The last winding of a potted transformer coil needs a cover before the coil is handled, varnished and fitted to its core.

- The coil measures 160.8 × 103.4 mm outside, with 23.7 mm corner radii. Its turns cover the middle 68 mm, and insulating strips level with them extend it to 80 mm.
- Bobbin cheeks stand at each end, 80.2 mm apart at their closest.
- The wires leave through the coil's ends, so none passes through this part.
- The core's outer legs face the coil's two long sides, 57 mm from its centre. The coil may bulge by 3.2 mm, which leaves 2.1 mm for the cover there.
- The winding must withstand 2.5 kV to the core for one minute. Resin later fills the remaining space.
- Up to 87 W of copper heat may pass outwards. Insulation is class 180.
- The works has ordinary layer-winding machines and makes 3,000 coils a year, each with one cover.

A cover here should insulate without trapping much heat. I use aramid paper, which suits class 180, wound straight on to the coil from the roll. It takes the coil's own outline, so it needs no forming tool.

The build is 0.5 mm. If the full 2.5 kV fell across the paper alone, that would be 5 kV/mm, which aramid paper can stand for a minute. More paper would cost temperature. The coil's outside is about 0.488 m round and 0.08 m long, or 0.039 m², so 87 W gives 2,230 W/m². At about 0.14 W/mK, 0.5 mm costs 2,230 × 0.0005 / 0.14 = 8 K, and each further 0.5 mm would add as much again.

The wrap is 80 mm wide, so it passes the turns by 6 mm at each edge and rests on the strips there. It still fits between the cheeks. On the long sides it leaves 4.8 mm to the core, or 1.6 mm if the coil bulges fully.

CAD program (CadQuery, mm):

```python
"""Outer wrap."""

import cadquery as cq

TONGUE = 57
STACK = 114
SHIM_T = 0.5
BORE_X, BORE_Y = STACK + 2 * SHIM_T, TONGUE + 0.6  # EI bobbin; the stack scatters more than the stamped tongue
BOBBIN_WALL = 2.2
BOBBIN_R = 3
TUBE_X, TUBE_Y = BORE_X + 2 * BOBBIN_WALL, BORE_Y + 2 * BOBBIN_WALL
PAPER_L = 80
BUILD = {"Tube wrap": 0.3, "Inner primary": 5.2, "Primary interlayer": 0.3, "Outer primary": 5.2, "Barrier": 1,
         "Inner secondary": 4.2, "Secondary interlayer": 0.3, "Outer secondary": 4.2, "Outer wrap": 0.5}  # the window leaves a fifth more for bulge


def build_under(name):
    """Thickness of all that is wound before this layer."""
    return sum(list(BUILD.values())[:list(BUILD).index(name)])


def coil_section(build):
    return cq.Sketch().rect(TUBE_X + 2 * build, TUBE_Y + 2 * build).vertices().fillet(BOBBIN_R + build).reset()


name = "Outer wrap"
length = PAPER_L

end = cq.Workplane("XY", origin=(0, 0, -length / 2))
core = end.placeSketch(coil_section(build_under(name))).extrude(length)
ring = end.placeSketch(coil_section(build_under(name) + BUILD[name])).extrude(length).cut(core)

result = ring
```
